Bearing balls in a gripper's jaw guide must keep their distance and must not fall out when a row is pulled for service. A cage does this, one per row.

- Balls: five, 3.5 mm across, with the outer two at least 17 mm apart between centres.
- The row runs between a steel jaw and a steel rail whose faces are 0.8 mm apart. The balls' centres lie midway. Each face has a race along the ball line, 3.4 mm wide and 1.4 mm deep.
- Along the jaw there are 25.6 mm between two end stops, and the cage must be free to shift 3 mm between them.
- Across the row there is room for 4 mm to either side of the ball line.
- The cage carries no working load. It runs in grease, with traces of coolant.
- 2,000 a year.

The cage must flex to let a ball in and then hold it, so I mould it in PA6. Undercut pockets would be slow to machine, and 2,000 a year justify a small tool.

The strip is 0.6 mm thick in the 0.8 mm gap and 5.6 mm high. That alone is too thin to hold a ball. A rib 2 mm high and 1.5 mm thick therefore runs along the middle, where the races give it room. Spherical pockets of 3.6 mm narrow to 3.27 mm at the rib's faces, so a 3.5 mm ball snaps in and stays, yet turns freely.

The pitch is 4.4 mm, which puts the outer balls 17.6 mm apart and leaves 0.8 mm between pockets. With a length of 22.4 mm the cage can shift 3.2 mm between the stops. The mould parts at the cage's middle plane, and the lips strip off the round core pins.

The model, in CadQuery:

```python
"""Ball cage. A strip with a rib along the races; the balls snap into its spherical pockets."""

import cadquery as cq

BALLS, BALL_PITCH = 5, 4.4
CAGE_L, CAGE_H, CAGE_T, CAGE_POCKET = 22.4, 5.6, 0.6, 3.6
CAGE_RIB_H, CAGE_RIB_T = 2, 1.5  # the rib cups each ball, with a mouth of 3.27
STOP_R = 0.5

pockets = (
    cq.Workplane("XY")
    .rarray(1, BALL_PITCH, 1, BALLS)
    .sphere(CAGE_POCKET / 2)
    .rotate((0, 0, 0), (0, 0, 1), 90)
)

cage = (
    cq.Workplane("XY")
    .box(CAGE_L, CAGE_H, CAGE_T)
    .edges("|Z")
    .fillet(STOP_R)
    .union(cq.Workplane("XY").box(CAGE_L, CAGE_RIB_H, CAGE_RIB_T))
    .cut(pockets)
)

result = cage
```
